Back of a washing robot's brush hood, where the head joins the robot.

- x from the middle toward the robot's left, z above the glass.
- Two carrying arms behind and two ribs in front: M6 at x ±224, z 88 and 158. When the head lands on its stops, each arm brings 150 N and 21 N m.
- End covers: M5 at x ±472, z 163 and 243.
- Hood: M5 at x ±135 and ±400, z 250; its slope meets the wall at z 266.
- Electric socket: M25 at (50, 90).
- Water hose: 10 mm in a grommet for a 16 mm hole, at (130, 140).
- Cable clips, M4: (28, 165), (−40, 208), (−160, 208), (−270, 208), (150, 212).
- Keep 50 mm above the glass. Spray inside, weather outside.
- 200 a year.

The arms bring the hard load: 21 N m over screws 70 mm apart is 300 N a screw. The wall is clamped between arm and rib, so that moment passes through it and doesn't bend it. That allows 1.5 mm 5052 sheet, laser-cut and powder coated.

The wall is 978 mm wide at the end covers and ends at z 130 there. Only between x ±260 does it reach down to z 66, where arms and socket need it. The long free edge of that lower part is stiffened by a lip, 19 mm deep and bent inward, the only bend.

All holes are plain and cut in the flat. The socket's is 25.3 mm, and it is held by its own nut.

The model, in CadQuery:

```python
"""Rear wall."""

import math
import cadquery as cq

THIN = 1.5
CLEAR = {3: 3.4, 4: 4.5, 5: 5.5, 6: 6.6, 10: 10.5}
PLAY = 0.3
LARGE = 25
BUNDLE_D = 12
LEAD_D = 4
P_CLIP = {BUNDLE_D: 14, LEAD_D: 10}  # from the screw to the cable
HOOD_EAVE = 266
WALL_X = 489
WALL_BOTTOM = 130
REAR_BOTTOM = 66
REAR_LOW_X = 260
WALL_SCREW_X, WALL_SCREW_Z = 472, (163, 243)
HOOD_SCREW_X, HOOD_SCREW_Z = (-400, -135, 135, 400), 250
ARM_BOLT_X = 224
ARM_BOLT_Z = (88, 158)
RISER_X, RISER_CLIP_Z, REAR_CLIP_X, LEAD_CLIP_X, REAR_CLIP_Z = 42, 165, (-40, -160, -270), 150, 222  # where the leads lie on the rear wall
SOCKET_X = 50
SOCKET_Z = 90
HOSE_HOLE = 16
GROMMET_X = 130
GROMMET_Z = 140
SIDES = (1, -1)  # left, right

WALL_HOLES = [(s * WALL_SCREW_X, z) for s in SIDES for z in WALL_SCREW_Z]
WALL_CLIP_HOLES = [(RISER_X - P_CLIP[BUNDLE_D], RISER_CLIP_Z), *[(x, REAR_CLIP_Z - P_CLIP[BUNDLE_D]) for x in REAR_CLIP_X], (LEAD_CLIP_X, REAR_CLIP_Z - P_CLIP[LEAD_D])]

bend = 2 * THIN  # outer radius
low = REAR_BOTTOM + bend
half = [(REAR_LOW_X, low), (REAR_LOW_X, low + 6), (REAR_LOW_X + 50, WALL_BOTTOM), (WALL_X, WALL_BOTTOM), (WALL_X, HOOD_EAVE)]

# The bend and the flange along the bottom edge
c = math.cos(math.radians(45))
lip = (
    cq.Workplane("YZ")
    .moveTo(0, low)
    .threePointArc((-bend + bend * c, low - bend * c), (-bend, REAR_BOTTOM))
    .lineTo(-bend - 16, REAR_BOTTOM)
    .lineTo(-bend - 16, REAR_BOTTOM + THIN)
    .lineTo(-bend, REAR_BOTTOM + THIN)
    .threePointArc((-bend + THIN * c, low - THIN * c), (-THIN, low))
    .close()
    .extrude(REAR_LOW_X, both=True)
    .edges("|Z and <Y")
    .fillet(2)
)

result = (
    cq.Workplane("XZ")
    .polyline(half + [(-u, v) for u, v in half[::-1]])
    .close()
    .extrude(THIN)
    .union(lip)
    .pushPoints(WALL_HOLES + [(x, HOOD_SCREW_Z) for x in HOOD_SCREW_X])
    .circle(CLEAR[5] / 2)
    .cutBlind(THIN)
    .pushPoints([(s * ARM_BOLT_X, z) for s in SIDES for z in ARM_BOLT_Z])
    .circle(CLEAR[6] / 2)
    .cutBlind(THIN)
    .pushPoints(WALL_CLIP_HOLES)
    .circle(CLEAR[4] / 2)
    .cutBlind(THIN)
    .pushPoints([(SOCKET_X, SOCKET_Z)])
    .circle((LARGE + PLAY) / 2)
    .cutBlind(THIN)
    .pushPoints([(GROMMET_X, GROMMET_Z)])
    .circle(HOSE_HOLE / 2)
    .cutBlind(THIN)
)
```
